- Carries the inboard ball row of a car's wheel bearing, and turns with the hub.
- It sits on a hub seat of 44.04 mm and butts against a hardened shoulder, the datum.
- Fourteen 12 mm balls run on a 64 mm circle, 9 mm inboard of the shoulder. They bear on the ring at 35 degrees and press it inboard, away from the shoulder.
- The hub's soft end is rolled outwards over the ring's inboard face, 25 mm from the shoulder, to 54 mm across. It must bend without cracking, and it keeps the bearing's preload.
- A seal's slinger with a 61.92 mm bore is pressed on beside the balls, 7.5 mm wide.
- Up to about 44 kN on the row in hard cornering.
- Greased for life; 100,000 a year.

A separate ring is what lets the second ball row be assembled at all, so it has to be slim, hard and locked for good. I turn it from 100Cr6, harden it through and grind it.

The 44 mm bore gives 0.04 mm of interference on the hub. The groove's radius is 6.15 mm against the ball's 6, close enough to spread the load, though the 44 kN may still mark the raceway. At its floor the wall is 4.0 mm. From there the groove rises inboard to a 62 mm land, the shoulder that the balls push against at 35 degrees. The other side stays low, so the balls and their cage can pass during assembly.

The same land carries the slinger: it is 8 mm wide, with a chamfer to start the press fit.

At the inboard face the bore opens with a 3 mm radius. The hub's end bends round this instead of a sharp edge, which would cut or crack it. A small chamfer at the other end clears the hub's corner.

CAD program (CadQuery, mm):

```python
"""Inner ring. z runs outboard along the axle, from 0 at the hub's wheel face: the shoulder, the brief's datum, is at z = -55 and the ring's inboard face at z = -80."""

import math
import cadquery as cq

BALL_D = 12
BALL_R = 32
ROWS = (-33, -64)
GROOVE_R = 6.15
CONTACT = 35
LAND_D = 62
SEAT_D = 44
SEAT_Z = -55
LIP_BEND = 3
RING_BACK = -80


def polar(r, degrees):
    return r * math.cos(math.radians(degrees)), r * math.sin(math.radians(degrees))


def raceway(row, land):
    """The floor of a row's groove, and its arc up to a land of that radius. The balls bear at the contact angle, back to back and without play."""
    inner, front = 1 if land < BALL_R else -1, 1 if row == ROWS[0] else -1
    dr, dz = polar(inner * (GROOVE_R - BALL_D / 2), CONTACT)
    r, z = BALL_R + dr, row - front * dz
    return (r - inner * GROOVE_R, z), (land, z + inner * front * math.sqrt(GROOVE_R**2 - (land - r) ** 2), front * GROOVE_R)


def lip_bend(r):
    """The inner ring's rounded edge, from its back face to a bore of that radius."""
    return [(r + LIP_BEND, RING_BACK), (r, RING_BACK + LIP_BEND, LIP_BEND)]


seat = SEAT_D / 2
land = LAND_D / 2
lip, bend = lip_bend(seat)
(floor, z), arc = raceway(ROWS[1], land)

result = (
    cq.Workplane("XZ")
    .moveTo(*lip)
    .radiusArc(bend[:2], bend[2])
    .lineTo(seat, SEAT_Z - 1.2)
    .lineTo(seat + 1.2, SEAT_Z)
    .lineTo(floor - 0.5, SEAT_Z)
    .lineTo(floor, SEAT_Z - 1.5)
    .lineTo(floor, z)
    .radiusArc(arc[:2], arc[2])
    .lineTo(land, RING_BACK + 2)
    .lineTo(land - 0.7, RING_BACK)
    .close()
    .revolve(360, (0, 0, 0), (0, 1, 0))
)
```
